- Job: cover the open gap at a robot arm's turning joint against dust and splashes. It stays with the housing and slides on the part opposite.
- Datum: z = 0 on the opposite part's flat rim, which bears from 111 to 115.2 mm diameter.
- Housing: end face at z = 6 mm, 116 mm outside, bore 110 mm with a 0.5 mm chamfer; the bore is free to z = 10.
- Screw heads and washers inside the gap reach 107 mm diameter and z = 3.6.
- A rubber ring, bore 113.6 mm and 4.6 mm long when free, goes over the cover last. It has to end up squeezed to 4 mm against the housing's face.
- Motion: 30 rpm, both ways, dry.
- The cover is fitted after the joint has been screwed together.
- 6,000 a year.

The ring rubs dry at 0.18 m/s and has to go round a joint that is already closed. PTFE does both: it slides without grease, and it is soft enough to be slit with a knife, opened and drawn shut again. It is turned and parted from tube.

Above its foot the section is 1 mm thick, so it bends easily. A lip of 109.9 mm enters the housing's bore by 0.9 mm and centres the ring. From there a web leads out to a sleeve of 114 mm, over which the rubber ring lies.

The foot is 116 mm outside and ends at z = 2, which leaves the rubber 4 mm up to the housing. The rubber presses the foot onto the moving rim and takes up wear. In its drawn place the ring has 0.1 mm at either face. Pressed onto the rim it sits 0.1 mm lower, so the rubber ends up 4.1 mm long, squeezed by 0.5 mm, and misses the 4 mm asked by 0.1 mm. Before the ring is made, the top of the foot must be raised to z = 2.1 in the drawing. Its smallest bore, 107.9 mm, clears the washers.

The model, in CadQuery:

```python
"""Large slide ring."""

import cadquery as cq

PLAY = 0.05  # between the lip and the housing's bore, on the radius
SEAM_GAP = 6  # spanner gap between a housing and the part on its output
RING_SHOWN, RING_WALL = 2, 1  # of the PTFE ring
d = 116
# hat-type strain wave gear, size 25
gear_d = 110


def slide_ring_profile(d, gear_d):
    """A lip centres it in the housing's bore"""
    r, top, lip = d / 2, SEAM_GAP - 0.1, gear_d / 2 - PLAY
    return [(r - 2 * RING_WALL, 0.1), (r, 0.1), (r, RING_SHOWN), (r - RING_WALL, RING_SHOWN), (r - RING_WALL, top), (lip, top), (lip, top + RING_WALL),
            (lip - RING_WALL, top + RING_WALL), (lip - RING_WALL, top - RING_WALL), (r - 2 * RING_WALL, top - RING_WALL)]


profile = slide_ring_profile(d, gear_d)

result = cq.Workplane("XZ").polyline(profile).close().revolve(360, (0, 0, 0), (0, 1, 0))
```
